On the output shaft of a gear box, a spacer passes side thrust from the shaft to its main bearing and limits the float of the gear beside it.

- Shaft journal 40.012 mm, with a 0.8 mm radius at the foot of its shoulder. The shoulder is the end of a spline, 47.5 mm over the teeth.
- The bearing's inner ring, 52.6 mm outside, faces the shoulder 5 mm away. Only this ring may be touched.
- The gear's hub can rub on the shoulder side. Its flat face runs from 48.5 to 55 mm diameter.
- A circlip round the spacer reaches in to a radius of 33 mm.
- Thrust 4 kN; gear oil up to 100 °C.
- One per box, 4,800 a year.

The gap sets the width at 5 mm; what remains is to keep the faces true and off the wrong parts. Any tilt would load the bearing unevenly, so both faces are ground parallel.

I turn it from 42CrMo4 tube, which wastes little metal, and harden it because spline teeth press on one face and the gear can rub there.

The outside is 52 mm. That is just under the inner ring's 52.6 mm, so it touches nothing else of the bearing, and it stays 7 mm clear of the circlip. It also overlaps the gear's flat face by 1.35 mm all round, after a 0.4 mm chamfer.

The bore is 40.1 mm, an easy slide over the journal. Its 1 mm chamfers clear the radius at the shoulder, and with one at each end the spacer can go on either way round.

The part in CadQuery (millimetres):

```python
"""Gear spacer."""

import cadquery as cq

EDGE = 1
GEAR_SPACER, SPACER_EDGE = (40.1, 52, 5), 0.4  # bore, outside, width: it keeps the output gear off the circlip


def ring(bore, outside, width):
    return cq.Workplane("XY").circle(outside / 2).circle(bore / 2).extrude(width)


spacer = ring(*GEAR_SPACER)
for rank, size in ((0, EDGE), (-1, SPACER_EDGE)):
    spacer = spacer.edges(cq.selectors.RadiusNthSelector(rank)).chamfer(size)

result = spacer
```
